A robot's drive wheel needs a running surface on its iron core.

- Core: a plain cylinder 132 mm across and 44 mm wide.
- Finished wheel: 180 mm across. Nothing may stand out past the core's two end faces.
- Load 4,000 N, rolling at up to 1.6 m/s on smooth concrete, with turns on the spot.
- Pull at the floor: 1,000 N at peak, from a torque of 90 N m, in both directions.
- Dust, splashes, 0 to 40 °C.
- It must not creep or come off the core. A worn wheel is exchanged together with its core.
- 30,000 a year.

Between the core and the wheel's diameter lie 24 mm, and the tread fills them. So thick a layer needs a hard compound, 92 Shore A, or it would squash and heat under 4,000 N. How long it lasts is still to be tested.

The rubber is pressed and cured directly on the blasted and primed core, which stands in the mould. The bond covers the whole rim. At peak, 90 N m at 66 mm is 1,364 N. The rubber passes it to the core mostly near the spot that touches the floor, not evenly all round. Taken on 50 mm of the rim's length, about twice the tread's thickness, that is 1,364 N on 2,200 mm², or 0.6 MPa of shear. A sound bond of rubber to iron holds several MPa, so no grooves or ribs are needed in the core.

The surface is crowned by 0.6 mm, which puts the load in the middle and eases turning on the spot. Edges of 2.5 mm radius keep the corners from tearing. The mould parts on the crown and leaves a fine ridge there, 0.2 mm high, which brings the wheel to 180 mm and soon wears off.

The model, in CadQuery:

```python
"""Tread. Crowned, and bonded to the iron rim."""

import math

import cadquery as cq

WHEEL_D, WHEEL_W = 180, 44
CROWN, TREAD_EDGE, TREAD_SEAM = 0.8, 2.5, 0.2
RIM_D = 132

shoulder = WHEEL_D / 2 - CROWN
peak = WHEEL_D / 2 - TREAD_SEAM
rise = peak - shoulder
crown_r = ((WHEEL_W / 2) ** 2 + rise**2) / (2 * rise)


def crown(x):
    """The point of the crown's arc at x."""
    return (x, peak - crown_r + math.sqrt(crown_r**2 - (x + WHEEL_W / 2) ** 2))


# where the rounded edges meet the sides and the crown
inset = WHEEL_W / 2 - TREAD_EDGE
side_y = peak - crown_r + math.sqrt((crown_r - TREAD_EDGE) ** 2 - inset**2)
edge_right = -WHEEL_W / 2 + inset * crown_r / (crown_r - TREAD_EDGE)
edge_left = -WHEEL_W - edge_right

seam_right = -WHEEL_W / 2 + TREAD_SEAM
seam_left = -WHEEL_W / 2 - TREAD_SEAM

result = (
    cq.Workplane("XY")
    .moveTo(0, RIM_D / 2)
    .lineTo(0, side_y)
    .tangentArcPoint(crown(edge_right), relative=False)
    .threePointArc(crown((edge_right + seam_right) / 2), crown(seam_right))
    # the mould's parting line
    .lineTo(-WHEEL_W / 2, WHEEL_D / 2)
    .lineTo(*crown(seam_left))
    .threePointArc(crown((seam_left + edge_left) / 2), crown(edge_left))
    .tangentArcPoint((-WHEEL_W, side_y), relative=False)
    .lineTo(-WHEEL_W, RIM_D / 2)
    .close()
    .revolve(360, (0, 0, 0), (1, 0, 0))
)
```
